This piece joins a router's moving beam to its left guide and carries the motor end of the cross screw. The datum is the midpoint between two rail blocks, y rearward and z up. The blocks stand at y = ±45, each with M4 threads 5 mm deep on a 26 mm square, behind a 1 mm shim. The end of a bar below is centred at z = -73.5, with M8 threads at y = 0 and ±40 and dowels at ±20.

The beam's end has M6 threads at y = 198, z = 246 ± 22 and ± 65, and dowels at ± 44. The screw's cartridge has a 49 mm pilot at (143, 246) and M5 screws on a 47.14 mm square. A buffer with an M6 × 10 stud faces the carriage at (130, 191), and a switch flag hangs on the front edge by two M4 screws at z = -13 and -35. The screw pushes sideways with 1050 N at most. 300 are made a year.

All the joints but the flag's lie in two parallel planes, so a flat plate will do: 20 mm 6061, laser cut, then drilled and bored from both faces and powder coated. The joint faces, screw seats, bore, dowel seats and threads are masked first: a coat of 0.08 mm would narrow the bore by 0.16 mm and keep the cartridge out.

The foot is 160 mm wide to cover both blocks, and the top steps back to y = 206 for the beam. If the plate stood alone under the full 1050 N, the section through the upper block screws, 128 mm net, would see 1050 × 233 / (128 × 20² / 6) = 29 MPa.

The block screws are sunk 9.5 mm, so an M4 × 16 passes the shim and enters 4.5 mm of the 5 mm thread. The other heads are sunk 8.5 mm. Of each dowel pair, one enters a reamed hole and the other a slot 7 mm long that points at it, so their distance may vary. The cartridge pilots in a 49 mm bore through the full thickness. The flag's threads go 8 mm into the front edge.

The part in FreeCAD (millimetres):

```python
"""Left upright."""

import FreeCAD as App
import Part
from FreeCAD import Vector

GANTRY_Y = 580
PITCH = {3: 0.5, 4: 0.7, 5: 0.8, 6: 1, 8: 1.25, 16: 2}
CLEARANCE = {3: 3.4, 4: 4.5, 5: 5.5, 6: 6.6, 8: 9}
COUNTERBORE = {4: 8, 5: 10, 6: 11, 8: 14}
DOWEL_D, DOWEL_L, REAM_SHORT = 6, 20, 0.5  # the reamer stops short of the drill
DOWEL_SLOT = 7  # length of the slot that takes the second dowel of each pair
LEAD_IN = 0.5  # chamfer on bores and spigots
BED_TOP = 205
RAIL_SEAT_X = 389
RAIL_DROP = 36
BLOCK_H = 28
BLOCK_HOLES = 26
BLOCK_SPAN = 90  # between the two blocks on a rail
SHIM_T = 1
SBR_H = 50
SBR_SPAN = 110  # between the two X rails
MOTOR_HOLES = 47.14
CARTRIDGE_PILOT = 49
BUFFER_M, BUFFER_STUD = 6, 10
UPRIGHT_T, UPRIGHT_HALF, UPRIGHT_FOOT, UPRIGHT_KNEE = 20, 80, -91, 46
UPRIGHT_TOP, UPRIGHT_NOSE, UPRIGHT_BACK, UPRIGHT_CHIN = 331, -3, 206, 165
UPRIGHT_R, UPRIGHT_THROAT_R = 4, 15
GANTRY_SINK = 8.5
CROSS_T = 25
CROSS_TOP = -61
CROSS_SCREWS = (-40, 0, 40)
CROSS_DOWELS = (-20, 20)
BEAM_Z = 246
BEAM_SEAT = 16
BEAM_SCREWS, BEAM_DOWELS = (-65, -22, 22, 65), (-44, 44)
X_SCREW_Y = 23
RISER_T = 20
SENSOR_S = 18
SENSOR_GAP = 2
Y_FLAG_SCREWS = (-12, -34)
Y_TRAY_Z = 148
X, Y = Vector(1, 0, 0), Vector(0, 1, 0)
SIDES = (-1, 1)


def grid(w, h, x=0, y=0):
    return [(x + a * w / 2, y + b * h / 2) for a in SIDES for b in SIDES]


def row(count, pitch):
    return [(i - (count - 1) / 2) * pitch for i in range(count)]


GANTRY_HALF = RAIL_SEAT_X + BLOCK_H + SHIM_T
RAIL_Z = BED_TOP - RAIL_DROP
BACK_Y = UPRIGHT_BACK - BEAM_SEAT - SBR_H - RISER_T
UPRIGHT = Vector(-GANTRY_HALF, GANTRY_Y, RAIL_Z)
Y_FLAG = Vector(-GANTRY_HALF - UPRIGHT_T / 2, GANTRY_Y - UPRIGHT_HALF, Y_TRAY_Z + SENSOR_S + SENSOR_GAP)


def tapped(m, depth, way, points):
    tools = []
    for p in points:
        tools.append(Part.makeCylinder(m / 2, depth, p, way))
        tools.append(Part.makeCylinder((m - PITCH[m]) / 2, depth + 3 * PITCH[m], p, way))
    return tools


def clearance(m, depth, way, points, sink):
    tools = []
    for p in points:
        tools.append(Part.makeCylinder(CLEARANCE[m] / 2, depth, p, way))
        tools.append(Part.makeCylinder(COUNTERBORE[m] / 2, sink, p, way))
    return tools


def bored(d, depth, way, p):
    return [Part.makeCylinder(d / 2, depth, p, way),
            Part.makeCone(d / 2 + LEAD_IN, d / 2, LEAD_IN, p, way)]


def dowelled(way, p):
    depth = DOWEL_L / 2 + 1
    drill = Part.makeCylinder(DOWEL_D / 2 - 0.1, depth + REAM_SHORT, p, way)
    return bored(DOWEL_D, depth, way, p) + [drill]


def dowel_slot(way, p, along):
    r, depth = DOWEL_D / 2, DOWEL_L / 2 + 1
    straight = DOWEL_SLOT - DOWEL_D
    across = along.cross(way)
    center = p + along * (straight / 2)
    profile = [(0, 0), (r + LEAD_IN, 0), (r, LEAD_IN), (r, depth), (0, depth), (0, 0)]
    face = Part.Face(Part.makePolygon([center + across * a + way * b for a, b in profile]))
    end = face.revolve(center, way, 180)
    flank = face.extrude(along * -straight)
    return end.multiFuse([flank, end.rotated(p, way, 180), flank.rotated(p, way, 180)]).removeSplitter()


def located(way, first, second):
    """Seats for a pair of dowels that stand in another piece: a reamed hole, and a slot that points at it and takes up the scatter of their distance."""
    along = (second - first).normalize()
    return dowelled(way, first) + [dowel_slot(way, second, along)]


MOTOR_POINTS = grid(MOTOR_HOLES, MOTOR_HOLES, BACK_Y + X_SCREW_Y, BEAM_Z)
BLOCK_POINTS = [p for at in row(2, BLOCK_SPAN) for p in grid(BLOCK_HOLES, BLOCK_HOLES, at)]
CROSS_MID, BEAM_MID = CROSS_TOP - CROSS_T / 2, UPRIGHT_BACK - BEAM_SEAT / 2

UPRIGHT_SCREW_HOLES = []
for m, sink, points in ((4, GANTRY_SINK + SHIM_T, BLOCK_POINTS),
                        (8, GANTRY_SINK, [(y, CROSS_MID) for y in CROSS_SCREWS]),
                        (6, GANTRY_SINK, [(BEAM_MID, BEAM_Z + z) for z in BEAM_SCREWS])):
    UPRIGHT_SCREW_HOLES += clearance(m, UPRIGHT_T, X, [Vector(-UPRIGHT_T, y, z) for y, z in points], sink)

UPRIGHT_DOWELS = (located(-X, *[Vector(0, y, CROSS_MID) for y in CROSS_DOWELS])
                  + located(-X, *[Vector(0, BEAM_MID, BEAM_Z + z) for z in BEAM_DOWELS]))
UPRIGHT_BUFFER_TAP = tapped(BUFFER_M, BUFFER_STUD + 1, -X, [Vector(0, BACK_Y + RISER_T / 2, BEAM_Z - SBR_SPAN / 2)])  # faces the lower riser
UPRIGHT_SCREW_SEATS = (bored(CARTRIDGE_PILOT, UPRIGHT_T, X, Vector(-UPRIGHT_T, BACK_Y + X_SCREW_Y, BEAM_Z))
                       + tapped(5, 14, X, [Vector(-UPRIGHT_T, y, z) for y, z in MOTOR_POINTS])
                       + UPRIGHT_BUFFER_TAP)
UPRIGHT_HOLES = UPRIGHT_SCREW_HOLES + UPRIGHT_DOWELS + UPRIGHT_SCREW_SEATS
UPRIGHT_FLAG_TAPS = tapped(4, 8, Y, [Y_FLAG - UPRIGHT + Vector(0, 0, z) for z in Y_FLAG_SCREWS])


def corner_edges(shape, corners):
    """The edges across the plate's thickness at these corners of its outline."""
    middles = [Vector(-UPRIGHT_T / 2, y, z) for y, z in corners]
    return [e for e in shape.Edges if any((e.CenterOfMass - p).Length < 0.01 for p in middles)]


def upright_blank():
    throat = (UPRIGHT_HALF, UPRIGHT_CHIN)
    corners = [(UPRIGHT_BACK, UPRIGHT_TOP), (UPRIGHT_NOSE, UPRIGHT_TOP), (-UPRIGHT_HALF, UPRIGHT_KNEE), (-UPRIGHT_HALF, UPRIGHT_FOOT),
               (UPRIGHT_HALF, UPRIGHT_FOOT), throat, (UPRIGHT_BACK, UPRIGHT_CHIN)]
    outline = Part.makePolygon([Vector(0, y, z) for y, z in corners + corners[:1]])
    blank = Part.Face(outline).extrude(Vector(-UPRIGHT_T, 0, 0))
    blank = blank.makeFillet(UPRIGHT_R, corner_edges(blank, [c for c in corners if c != throat]))
    return blank.makeFillet(UPRIGHT_THROAT_R, corner_edges(blank, [throat]))


plate = upright_blank()
for hole in UPRIGHT_HOLES + UPRIGHT_FLAG_TAPS:
    plate = plate.cut(hole)

result = plate.removeSplitter()
Part.show(result)
```
